Under the tube deck of a motion platform, two leg joints hang side by side from this part, which is welded to the underside of two parallel box tubes, each 50 mm wide. From the midpoint between the joints, which lie 100 mm to either side, the tubes' centre lines run 105 mm inward and 110 mm outward; each joint has a 170 mm flange, a can of 90 mm that reaches 78 mm up between the tubes, and six M10 screws on a 140 mm circle, 15 mm into the part. Each joint pulls or pushes with up to 20 kN, as much as 65° off its axis and 60 mm below the face, an M8 earth screw is wanted from below, the deck is too large to machine after welding, and 60 parts are needed a year.

Since the welded deck can't be machined, the pad is finished first. Its threads then bolt it to the welding jig, which sets the joints' places while it is stitch-welded.

It is plasma-cut from S235, which welds readily, then faced on both sides to 20 mm, bored and tapped. Sideways it measures 400 mm, and from 105 mm inward to 125 mm outward it overlaps the tubes by 25 and 40 mm. Its two outer corners are cut off.

The can holes are 90.2 mm, a little wide because they are bored before welding. A joint tips its flange with 20 kN × sin 65° × 60 mm = 1,088 N m. The worst screw takes 4 × 1,088 / (6 × 0.14) = 5.2 kN from that and 1.4 kN of direct pull, in 15 mm of thread.

The M8 earth thread lies under a tube, so it is blind, 12 mm deep.

The part in CadQuery (millimetres):

```python
"""Deck pad."""

import math
import cadquery as cq

UPPER_R, UPPER_HALF = 530, 100
LEAD_IN = 1  # chamfer of the can holes, on the underside
METRIC = {4: (0.7, 4.5, 8, 4.5), 5: (0.8, 5.5, 10, 5.5), 6: (1, 6.6, 11, 7), 8: (1.25, 9, 15, 9), 10: (1.5, 11, 17, 11), 14: (2, 15.5, 24, 15), 20: (2.5, 22, 33, 21)}
EARTH_IN = 13
EARTH_TAP_DEPTH = 12
FLANGE_PCD = 140
CAN_D = 90
PAD_IN, PAD_OUT = 425, 640  # from the platform's centre, UPPER_R inward of the midpoint between the joints, to the tubes' centre lines
PAD_T, PAD_W, PAD_NOSE_W, PAD_CUT = 20, 400, 310, 60
PAD_PLAY = 0.2  # of a swivel's can in its pad, which is bored before it is welded on
PAD_EARTH_AT = (PAD_IN - UPPER_R + EARTH_IN, 0)
FLANGE_ANGLES = range(30, 360, 60)


def polar(r, angle):
    """The point r out along the angle."""
    return r * math.cos(math.radians(angle)), r * math.sin(math.radians(angle))


def tapped(size, depth):
    """A blind tapped hole under the origin: the thread at its major diameter, then the rest of the tap drill."""
    pitch = METRIC[size][0]
    core = round(size - pitch, 1) / 2
    return (
        cq.Workplane("XZ")
        .polyline([(0, 0), (size / 2, 0), (size / 2, -depth), (core, -depth), (core, -depth - 2 * pitch), (0, -depth - 2 * pitch - 0.6 * core)])
        .close()
        .revolve(360, (0, 0), (0, 1))
    )


FLANGE_HOLES = [polar(FLANGE_PCD / 2, a) for a in FLANGE_ANGLES]
PAD_TAPS = [(x, side * UPPER_HALF + y) for side in (-1, 1) for x, y in FLANGE_HOLES]
PAD_HALF = [(PAD_IN - UPPER_R, PAD_W / 2), (PAD_OUT - UPPER_R + 15 - PAD_CUT, PAD_W / 2), (PAD_OUT - UPPER_R + 15, PAD_NOSE_W / 2)]

pad = (
    cq.Workplane("XY")
    .polyline([*[(x, -y) for x, y in PAD_HALF], *PAD_HALF[::-1]])
    .close()
    .extrude(PAD_T)
    .faces("<Z")
    .workplane(origin=(0, 0, 0))
    .pushPoints([(0, side * UPPER_HALF) for side in (-1, 1)])
    .cskHole(CAN_D + PAD_PLAY, CAN_D + PAD_PLAY + 2 * LEAD_IN, 90)
    .pushPoints(PAD_TAPS)
    .hole(10)
    .cut(tapped(8, EARTH_TAP_DEPTH).rotate((0, 0, 0), (1, 0, 0), 180).translate((*PAD_EARTH_AT, 0)))
)

result = pad
```
